Hair creeps along the shafts of a robot vacuum cleaner's brushes, and a seal has to stop it at four places, each with a gap of 1 mm. At two side brushes, turning at 155 rpm, the seal surrounds an 8 mm journal and lies partly in a 16.6 mm hole. At one end of the main roller, turning at 1,250 rpm, it runs against a 12 mm square block with a 6 mm bush in its middle. At the other end it has to pass over a 6 mm square drive with corners rounded to 0.3 mm. One part should serve all four places, which makes 240,000 a year.

Felt fills the gap, catches fibres and runs dry with little drag, so a flat ring of 1 mm felt is enough. It is cut from the roll on a steel-rule die.

The bore has to suit every place. The rounded square measures 8.2 mm across its corners and the journal 8 mm, so 8.6 mm passes both. It also keeps the felt off the 6 mm bush, where it would soak up the oil. On the 12 mm block it still bears on a band 1.7 mm wide at the narrowest. The outside is 16 mm, which leaves 0.3 mm a side in the 16.6 mm hole.

CAD program (CadQuery, mm):

```python
"""Felt ring."""

import cadquery as cq

FELT = 1
thickness = FELT

result = cq.Workplane("XY").circle(16 / 2).circle(8.6 / 2).extrude(thickness)
```
